Two ball bearings, 17 × 30 × 7 and 17 × 35 × 10 mm, carry the 17 mm spindle of a robot's tool flange, and their outer rings are held exactly 27 mm apart by a spacer with a 26 mm bore. This part sets the distance between the inner rings, which an M4 screw at the spindle's end clamps together with about 3 kN, and it has to let the fitter take out the pair's end play. It turns with the spindle in grease; 1,000 are needed a year.

End play is taken out by making the inner distance shorter than the outer one. Bearings vary, so the sleeve starts at 27 mm, and one face is then turned back by the measured play of the pair plus 0.02 mm for preload. A plain ring with square ends makes that a short lathe job, so it is turned from C45 bar.

The bore is 17.1 mm, which slides over the spindle without centring on it. The outside is 20.5 mm: that bears on the inner rings only and leaves 2.75 mm to the spacer around it, which stands still while the sleeve turns.

Between its chamfers each end face is 1.1 mm wide and has 65 mm², so 3 kN press it with 46 MPa. The edges have 0.3 mm chamfers, so no burr gets between the faces.

CAD program (CadQuery, mm):

```python
"""Spindle sleeve."""

import cadquery as cq

MITRE_SEAT = 19
NECK_BEARING = 53

sleeve = (
    cq.Workplane("XY", origin=(0, 0, MITRE_SEAT + 7))
    .circle(20.5 / 2)
    .circle(17.1 / 2)
    .extrude(NECK_BEARING - (MITRE_SEAT + 7))
    .edges("%CIRCLE")
    .chamfer(0.3)
)

result = sleeve
```
